- Right wall of the housing over a sample deck; staff look through it at the samples.
- Datum: rear lower corner of the outer face, on the cabinet's rim. Distances run forward, then up.
- Roof and back wall butt on its inside, flush with its edges at 453 mm up and at the rear.
- The front edge slopes at 58° from level and meets the roof 248 mm forward. A lifting hood closes 4 mm before it. The roof's front folds down flush with this edge for 112 mm, and stops 22 mm behind the outer face.
- M5 threads in the rim: 200 and 360 mm forward, 20 mm behind the outer face.
- A frame post stands 85 to 115 mm forward, 10 mm behind the face.
- A pane hangs inside on M4 studs under 22 mm strips. Studs at (295, 327), (422, 123), (139, 350), (139, 110), (230, 32), (370, 32).
- A gas strut pushes with 310 N on the roof's front corner.
- 100 a year.

This is a large flat wall with two joints, so it is one 1.5 mm DC01 sheet, laser-cut with its window and stud holes and then bent twice. It welds to roof and back wall, which brace it against the strut.

The window's edge runs 13 mm inside each line of studs, so the 22 mm strips stay 2 mm clear of the opening. The rear strip also stays 13 mm from the post.

The sloping edge is free over most of its length. A 22 mm return stiffens it and gives the gap at the hood a smooth edge. The foot has a 30 mm flange that rests on the rim. Its 6.6 mm holes give the M5 screws 0.8 mm of play all round, and it stops 7 mm short of the post.

The part in build123d (millimetres):

```python
"""Right cheek. The origin lies on the floor under the cabinet's middle, with x to the right, y to the rear and z up.
The brief's datum is at (400, 350, 940), 3 mm under the sheet's own corner."""

from math import acos, cos, radians, sin, tan
from build123d import *

HALF_W = 400
HALF_D = 350
SKIN = 1.5
DECK_Z = 940
TOP_Z = 1393
PORTAL_Y = 250
SLOPE = 58
SLOPE_Y = 102
RETURN = 22
GUSSET_X = 300
STRIP_LONG, STRIP_MID, STRIP_SHORT = 610, 320, 220
EDGE = 13                                           # from a window's edge to the studs of its strip
CHEEK_WINDOW = dict(rear=198, low=985, high=1352, margin=40)
HOUSING_SCREWS = [(s * 380, y) for s in (-1, 1) for y in (-10, 150)] + [(x, 337) for x in (-250, 60)]
X, Y, Z = Vector(1, 0, 0), Vector(0, 1, 0), Vector(0, 0, 1)
HIGH = (Align.CENTER, Align.CENTER, Align.MAX)


def at(origin, up=Z, x=None):
    """A place whose z points along up."""
    up = Vector(up)
    return Location(Plane(origin=origin, z_dir=up, x_dir=x or (Y if abs(up.normalized().X) > 0.9 else X - up * (up.X / up.length ** 2))))


def closed(runs):
    """The face within a loop of points and three-point arcs."""
    edges = []
    for run, after in zip(runs, runs[1:] + runs[:1]):
        if len(run) == 3:
            edges.append(Edge.make_three_point_arc(*run))
        if (after[0] - run[-1]).length > 1e-6:
            edges.append(Edge.make_line(run[-1], after[0]))
    face = Face(Wire(edges))
    return face if face.normal_at().Z > 0 else -face


def outline(*corners):
    """A polygon through (x, y) or (x, y, corner radius)."""
    points, runs = [Vector(*c[:2]) for c in corners], []
    for k, (corner, p) in enumerate(zip(corners, points)):
        if len(corner) < 3 or not corner[2]:
            runs.append([p])
            continue
        a, b = (points[k - 1] - p).normalized(), (points[(k + 1) % len(points)] - p).normalized()
        half, r = acos(a.dot(b)) / 2, corner[2]
        runs.append([p + a * (r / tan(half)), p + (a + b).normalized() * (r / sin(half) - r), p + b * (r / tan(half))])
    return closed(runs)


def folded(t, *path):
    """The section of a bent sheet: one face runs through (x, y, inside radius), and the metal lies on its left."""
    points = [Vector(*c[:2]) for c in path]
    ways = [(b - a).normalized() for a, b in zip(points, points[1:])]
    one, other = [], []
    for corner, p, a, b in zip(path, points, ways[:1] + ways, ways + ways[-1:]):
        q, r, left = p + Z.cross(a + b) * (t / (1 + a.dot(b))), corner[2] if len(corner) > 2 else 0, a.cross(b).Z > 0
        one.append((p.X, p.Y, r and r + t * left))
        other.append((q.X, q.Y, r and r + t * (not left)))
    return outline(*one, *other[::-1])


def along_x(sketch, x0, x1, mode=Mode.ADD):
    """The sketch's x and y are y and z."""
    extrude(Plane.YZ.offset(x0) * sketch, amount=x1 - x0, dir=X, mode=mode)


def drill(points, out, d, depth):
    """Holes into the face that looks along out."""
    with Locations(*[at(p, out) for p in points]):
        Cylinder(d / 2, depth, align=HIGH, mode=Mode.SUBTRACT)


def lip(start, end, out, inward, width, t=SKIN):
    """A square flange, bent at one thickness, whose bend begins on the outer face between start and end."""
    run = Vector(end) - Vector(start)
    section = Plane(origin=start, x_dir=out, z_dir=out.cross(inward)) * folded(t, (-1, 0), (2 * t, 0, t), (2 * t, width))
    extrude(section, amount=run.length, dir=run.normalized())


def sketch_of(outer, *holes):
    return Face(outer.outer_wire(), [h.outer_wire() for h in holes])


OFF_SLOPE = Vector(0, -sin(radians(SLOPE)), cos(radians(SLOPE)))


def slope_y(z, off=0):
    """Where the housing's sloping face, moved forward by off, passes this height."""
    return SLOPE_Y - (TOP_Z - z) / tan(radians(SLOPE)) - off / sin(radians(SLOPE))


def cheek_window(grow=0):
    w = CHEEK_WINDOW
    low, high, rear, off = w["low"] - grow, w["high"] + grow, w["rear"] + grow, grow - w["margin"]
    return outline((slope_y(low, off), low, 16 + grow), (rear, low, 16 + grow), (rear, high, 25 + grow), (slope_y(high, off), high, 40 + grow))


def tab(length, point, inward, away):
    return length, at(point, inward, away.cross(inward))


CHEEK_TABS = [tab(STRIP_MID, (0, slope_y(1165, EDGE - CHEEK_WINDOW["margin"]), 1165), -X, OFF_SLOPE), tab(STRIP_MID, (0, CHEEK_WINDOW["rear"] + EDGE, 1170), -X, Y),
              tab(STRIP_SHORT, (0, 50, CHEEK_WINDOW["low"] - EDGE), -X, -Z)]


def strip_studs(length):
    return [-length / 2 + 50, 0, length / 2 - 50] if length == STRIP_LONG else [-length / 2 + 40, length / 2 - 40]


def studs_of(tabs, shift=(0, 0, 0)):
    return [(Pos(Vector(shift)) * place * Pos(x, 0, 0)).position for length, place in tabs for x in strip_studs(length)]


bend, low = 2 * SKIN, DECK_Z + 2 * SKIN
with BuildPart() as cheek:
    along_x(sketch_of(outline((slope_y(low, -bend), low), (HALF_D, low), (HALF_D, TOP_Z), (slope_y(TOP_Z, -bend), TOP_Z)), cheek_window()), HALF_W - SKIN, HALF_W)
    lip(*[(HALF_W, slope_y(z, -bend), z) for z in (low + 1, TOP_Z - 5)], OFF_SLOPE, -X, RETURN)
    lip((HALF_W, slope_y(low) + 45, low), (HALF_W, PORTAL_Y - 22, low), -Z, -X, 30)
    drill([(x, y, DECK_Z) for x, y in HOUSING_SCREWS if x > GUSSET_X], -Z, 6.6, SKIN)
    drill(studs_of(CHEEK_TABS, X * HALF_W), X, 4, SKIN)

result = cheek.part
```
